Needed: 20,000 a year, to join a small servo motor's stator to its encoder and hold the rear bearing.
- Datum: stator joint face, z = 0, rearward positive. Seen from the rear with the cable side on the left, diagonal A runs from top left to bottom right, B from bottom left to top right.
- Stator: 20 square, with an end flange 18.6 x 0.9. On a 22 circle, two M2 tie screws enter 3.2 (diagonal B) and two pressed 2 mm dowels enter 2.5 (diagonal A).
- Winding: a board 16.9 across, with wire ends up to z = 5.4, all potted in liquid resin. Meanwhile a 7.6 mandrel plugs the way to the bearing, and a pad shuts the leads' way out.
- Three 1.3 leads at 2.1 pitch start 6 from the axis and leave on the cable side.
- Bearing: 4 x 9 x 4, rear face at z = 12.7, clamped by a 15.7 plate with two M1.6 screws at 6.1 radius.
- Encoder: seats at z = 18 with a 15.9 spigot; two M1.6 screws at 9.9 radius (A), two M2 on the 22 circle (B).
- Side cover, on the cable side: two M2 screws at z = 8.4, 5.5 either side of centre.
- Thrust: 21 N.

Two rooms back to back, with a web between them that carries the bearing, settle the form. I cast it in aluminium A380 and machine the fits, faces and threads.

Below an 18.8 x 1 step for the flange, the winding's room keeps its cast surface: 17.7 across there, 6.5 deep in all, with 2 degrees of draft. Resin fills it, so its size needs no cutting. A cast notch with a sloping floor leads the three wires out sideways.

From the other end, a 16 mm recess 5.5 deep takes the clamp plate and then centres the encoder's spigot. The 9 mm bearing seat is 3.8 deep, so a 4 mm bearing stands 0.2 proud and the plate always grips it. The shoulder ahead of it has a 7.6 bore.

The threads in the recess, the rear face and the side are blind, and while the resin is liquid the mandrel plugs the shoulder's bore and the pad shuts the notch, so resin in the winding's room can't reach them. On diagonal B the M2 threads from both ends share one line: drilled 5 and 7.9 deep in 18 mm, they leave about 4 mm of metal between their points.

The model, in CadQuery:

```python
"""Rear bracket, with z = 0 on the stator joint face. The X_ values count from the motor's mounting face, 49 ahead of it."""

import math
import cadquery as cq

FRAME, FRAME_R = 20, 1.5
FRONT_L = 14
REAR_L = 18
LAM_T, LAM_COUNT = 0.5, 70
STACK_L = LAM_T * LAM_COUNT
X_STACK = FRONT_L
X_REAR = X_STACK + STACK_L
X_COVER = X_REAR + REAR_L
BOLT_R = 11  # tie screws, end screws and dowels, all on a 22 circle
TIE_ANGLES, DOWEL_ANGLES = (45, 225), (135, 315)
LEAD_IN = 0.3
CAST_DRAFT = 0.5
CORE_DRAFT = 4
ROOM_DRAFT = 2
M2, M16 = (2, 0.4), (1.6, 0.35)
M2_HOLE, SIDE_HOLE, END_HOLE = (4.2, 5), (5.5, 6.3), (7.2, 7.9)
BOARD_HOLE, RETAINER_HOLE = (4.6, 5.3), (3.6, 4.3)  # blind, so that no resin reaches them
DOWEL_D = 2
DOWEL_DRILL = 1.85
DOWEL_HOLE = (3, 3.6)
DRILL_POINT = 118
ROOM_D, ROOM_R, ROOM_DEPTH = 17.8, 0.8, 6.5
REGISTER_D, REGISTER_DEPTH = 18.8, 1
REAR_BEARING = (4, 9, 4)
RECESS_D, RECESS_DEPTH, SHOULDER_D = 16, 5.5, 7.6
BEARING_NIP = 0.2  # the rear bearing stands 0.04 to 0.24 proud of its seat, so the retainer always clamps it
X_RETAINER = X_COVER - RECESS_DEPTH + BEARING_NIP
X_REAR_BEARING = X_RETAINER - REAR_BEARING[2]
RETAINER_SCREW_R = 6.1
RETAINER_ANGLES = (90, 270)
LEAD_NOTCH_W, LEAD_RAMP = 6.6, ((4.9, 7.5), (10, 11.8))  # ramp as (radius, depth)
POST_R = 9.9
X_SIDE_SCREW, SIDE_SCREW_AT = 57.4, 5.5


def polar(radius, angle):
    return radius * math.cos(math.radians(angle)), radius * math.sin(math.radians(angle))


def slope(angle):
    return math.tan(math.radians(angle))


TIES = [polar(BOLT_R, a) for a in TIE_ANGLES]
DOWELS = [polar(BOLT_R, a) for a in DOWEL_ANGLES]
POSTS = [polar(POST_R, a) for a in DOWEL_ANGLES]
RETAINER_SCREWS = [polar(RETAINER_SCREW_R, a) for a in RETAINER_ANGLES]
SIDE_FACE = FRAME / 2 - (X_SIDE_SCREW - X_REAR) * slope(CAST_DRAFT)


def turned(points):
    """A solid of revolution about z, from its (radius, z) outline."""
    return cq.Workplane("XZ").polyline(points).close().revolve(360, (0, 0, 0), (0, 1, 0))


def blind_hole(d, drill, depths):
    """A tapped or reamed hole down from z = 0, with the drilled rest and the drill's point."""
    full, drilled = depths
    return turned([(0, 0.2), (d / 2, 0.2), (d / 2, -full), (drill / 2, -full), (drill / 2, -drilled), (0, -drilled - drill / 2 / slope(DRILL_POINT / 2))])


def tapped_hole(thread, depths):
    return blind_hole(thread[0], thread[0] - thread[1], depths)


def bracket_body(length):
    """The drafted square of a bracket, from its joint face at z = 0 upward."""
    return (
        cq.Workplane("XY")
        .sketch()
        .rect(FRAME, FRAME)
        .vertices()
        .fillet(FRAME_R)
        .finalize()
        .extrude(length, taper=CAST_DRAFT)
    )


def coil_room():
    """The cast room for the coil ends, from the joint face at z = 0 upward."""
    mouth = ROOM_D / 2
    room = turned([(0, -1), (mouth + slope(ROOM_DRAFT), -1), (mouth - ROOM_DEPTH * slope(ROOM_DRAFT), ROOM_DEPTH), (0, ROOM_DEPTH)])
    return room.edges(">Z").fillet(ROOM_R)


def lead_notch():
    """The cast way for the phase leads, open toward the stack, with a ramp for its floor."""
    (inner, shallow), (outer, deep) = LEAD_RAMP
    lean, far = slope(CORE_DRAFT), FRAME / 2 + 2
    wide, narrow = LEAD_NOTCH_W / 2 + (ROOM_DEPTH + 1) * lean / 2, LEAD_NOTCH_W / 2 - (deep - ROOM_DEPTH) * lean / 2
    across = (
        cq.Workplane("YZ")
        .polyline([(-wide, -1), (wide, -1), (narrow, deep), (-narrow, deep)])
        .close()
        .extrude(-FRAME)
    )
    return (
        cq.Workplane("XZ")
        .polyline([(-inner + (shallow + 1) * lean, -1), (-inner, shallow), (-outer, deep), (-far, deep), (-far - (deep + 1) * lean, -1)])
        .close()
        .extrude(LEAD_NOTCH_W, both=True)
        .intersect(across)
    )


def drill(body, hole, places):
    """Cut the same hole at each of the places."""
    for place in places:
        body = body.cut(hole.translate(place))
    return body


def from_below(hole):
    return hole.rotate((0, 0, 0), (1, 0, 0), 180)


seat_r, floor, shoulder = REAR_BEARING[1] / 2, REAR_L - RECESS_DEPTH, X_REAR_BEARING - X_REAR
bracket = (
    bracket_body(REAR_L)
    .cut(coil_room())
    .cut(cq.Workplane("XY").circle(REGISTER_D / 2).extrude(REGISTER_DEPTH))
    .cut(lead_notch())
    .cut(turned([(0, 0), (SHOULDER_D / 2, 0), (SHOULDER_D / 2, shoulder), (seat_r, shoulder), (seat_r, floor - LEAD_IN), (seat_r + LEAD_IN, floor),
                 (RECESS_D / 2, floor), (RECESS_D / 2, REAR_L - LEAD_IN), (RECESS_D / 2 + LEAD_IN, REAR_L),
                 (RECESS_D / 2 + LEAD_IN, REAR_L + 1), (0, REAR_L + 1)]))
)
bracket = drill(bracket, from_below(blind_hole(DOWEL_D, DOWEL_DRILL, DOWEL_HOLE)), [(x, y, 0) for x, y in DOWELS])
bracket = drill(bracket, from_below(tapped_hole(M2, M2_HOLE)), [(x, y, 0) for x, y in TIES])
bracket = drill(bracket, tapped_hole(M2, END_HOLE), [(x, y, REAR_L) for x, y in TIES])
bracket = drill(bracket, tapped_hole(M16, BOARD_HOLE), [(x, y, REAR_L) for x, y in POSTS])
bracket = drill(bracket, tapped_hole(M16, RETAINER_HOLE), [(x, y, floor) for x, y in RETAINER_SCREWS])
bracket = drill(
    bracket,
    tapped_hole(M2, SIDE_HOLE).rotate((0, 0, 0), (0, 1, 0), -90),
    [(-SIDE_FACE, side * SIDE_SCREW_AT, X_SIDE_SCREW - X_REAR) for side in (1, -1)],
)

result = bracket
```
